- Inner half of a hand-folded joint in a drone's arm. Datum: the arm's axis at the split between the halves, x outwards.
- Inboard tube: 30 mm outside, ending at x = -24.
- Outer half: butts at x = 0 on a 40 mm face, cut back 11 mm on both sides of the knuckle, from 2 mm off the axis towards the pin, to make room for this half's ears. Its knuckle, 11 mm wide with a 6 mm radius, turns on an upright 6 mm pin, 11 mm to one side of the axis. It swings 98°, then its heel must rest on a flat at x = -6.3.
- A union nut pulls the halves together. Its lip, with a 35.4 mm bore and a 0.5 mm chamfer on that bore's bearing edge, bears at x = -22; undone, it slides 40 mm inboard.
- Wires cross in a bush 16 mm across and 18 mm long, 4 mm off the axis on the side away from the pin. It starts at x = -0.5, and its mouths are rounded.
- Load: 150 N of lift at x = 444, so 67 N m at the split.
- 300 a year, used outdoors.

The lift must cross a joint that opens by hand, so the pin should guide and the faces should carry. I turn the body from 7075-T6 for its strength at the flange and the thin ears, then mill the ears from the end.

The 40 mm barrel ends at x = -22 in a flange for the nut's lip. Behind it the body is 35 mm, so the nut slides back freely. A 0.4 mm fillet eases that corner and still clears the lip. Just behind the tube's end the fork alone would see 150 x 468 / 1,891 = 37 MPa.

The bonded socket is 50 mm long, with a 30.15 mm bore that leaves room for glue. Two M3 screws at x = -68.5 pin the tube, and their heads also stop the open nut.

The ears are 22 mm wide over an 11.1 mm slot, which leaves the knuckle 0.05 mm a side. The slot's floor at x = -6.3 is the folded stop. The pin's holes are reamed in line to 6.03 mm, a slip fit for retaining compound, which alone holds the pin once the nut is back. A 25 mm drilled bore gives the wires room behind their bush. The bush ends 1.5 mm inboard of that bore's cone, so its own rounded mouth must lead them in.

The model, in FreeCAD:

```python
"""Fold fork. The root half of the fold. x = 0 is the split, +Y is up along the pin, and the pin lies towards -Z; the union nut's lip bears behind the flange."""

import FreeCAD as App
import Part
from FreeCAD import Vector

GLUE_GAP = 0.15
LEAD_IN = 0.5
TUBE_D = 30
SOCKET_D = 35
BARREL_D = 40
FORK_L, FORK_FLOOR, FORK_SCREW, FORK_FLANGE, FLANGE_R = 74, 24, 68.5, 22, 0.4
PIN_Z = -11
KNUCKLE_R = 6
FORK_BORE = 6.03
TONGUE_W, FORK_W, KNUCKLE_PLAY = 11, 22, 0.05
FORK_RECESS = 6.3
RECESS_Z = -2
RECESS_R = 3
WIRE_WAY_D = 16
WIRE_WAY_Z = 4
FUNNEL_D, FUNNEL_X = 25, 17  # the drilled bore behind the wires' way, and where its cone starts
FUNNEL_TIP = 0.3 * FUNNEL_D


def outline(points):
    """A closed polygon on the XY plane."""
    corners = [Vector(x, y, 0) for x, y in points]
    return Part.Face(Part.makePolygon(corners + corners[:1]))


def rod(at, along, d, length):
    return Part.makeCylinder(d / 2, length, Vector(*at), Vector(*along))


def sink(at, along, d):
    """A 90 degree countersink, or a bore's lead-in, d across at its mouth."""
    return Part.makeCone(d / 2, 0, d / 2, Vector(*at), Vector(*along))


def block(xs, ys, zs):
    (x0, x1), (y0, y1), (z0, z1) = sorted(xs), sorted(ys), sorted(zs)
    return Part.makeBox(x1 - x0, y1 - y0, z1 - z0, Vector(x0, y0, z0))


def both(width):
    return -width / 2, width / 2


SEAT_R = (TUBE_D + GLUE_GAP) / 2


def cheek_recess(width, side):
    """What the mill clears on one side of a knuckle."""
    y = side * width / 2
    recess = block((-FORK_RECESS, BARREL_D), (y, y + side * BARREL_D), (RECESS_Z - BARREL_D, RECESS_Z))
    return recess.makeFillet(RECESS_R, [e for e in recess.Edges if e.BoundBox.XLength > FORK_RECESS])


r, s, f, c = BARREL_D / 2, SOCKET_D / 2, FUNNEL_D / 2, LEAD_IN
front = 2 * KNUCKLE_R  # the blank reaches past the knuckle
section = outline([(front, 0), (front, r), (-FORK_FLANGE, r), (-FORK_FLANGE, s), (-FORK_L + c, s), (-FORK_L, s - c), (-FORK_L, SEAT_R + c),
                   (-FORK_L + c, SEAT_R), (-FORK_FLOOR, SEAT_R), (-FORK_FLOOR, f), (-FUNNEL_X, f), (FUNNEL_TIP - FUNNEL_X, 0)])
fork = section.revolve(Vector(0, 0, 0), Vector(1, 0, 0), 360)
flange_root = [e for e in fork.Edges
               if isinstance(e.Curve, Part.Circle)
               and abs(e.Curve.Radius - s) < 1e-4
               and abs(e.Curve.Center.x + FORK_FLANGE) < 1e-4]
fork = fork.makeFillet(FLANGE_R, flange_root)

for side in (1, -1):
    fork = fork.cut(cheek_recess(FORK_W, side))

# Past the split, only the round knuckle about the fold's pin stays
waste = block((0, 2 * front), both(2 * BARREL_D), both(2 * BARREL_D))
waste = waste.cut(rod((0, -2 * BARREL_D, PIN_Z), (0, 1, 0), 2 * KNUCKLE_R, 4 * BARREL_D))
fork = fork.cut(waste)

# The tongue's slot
fork = fork.cut(block((-FORK_RECESS, front), both(TONGUE_W + 2 * KNUCKLE_PLAY), (-BARREL_D, WIRE_WAY_Z)))

# The hole that takes the wires' bush
fork = fork.cut(rod((0, 0, WIRE_WAY_Z), (-1, 0, 0), WIRE_WAY_D, FORK_FLOOR))
fork = fork.cut(sink((0, 0, WIRE_WAY_Z), (-1, 0, 0), WIRE_WAY_D + 2 * LEAD_IN))

fork = fork.cut(rod((0, -r, PIN_Z), (0, 1, 0), FORK_BORE, BARREL_D))
fork = fork.cut(rod((-FORK_SCREW, -r, 0), (0, 1, 0), 3, BARREL_D))

result = fork.removeSplitter()
Part.show(result)
```
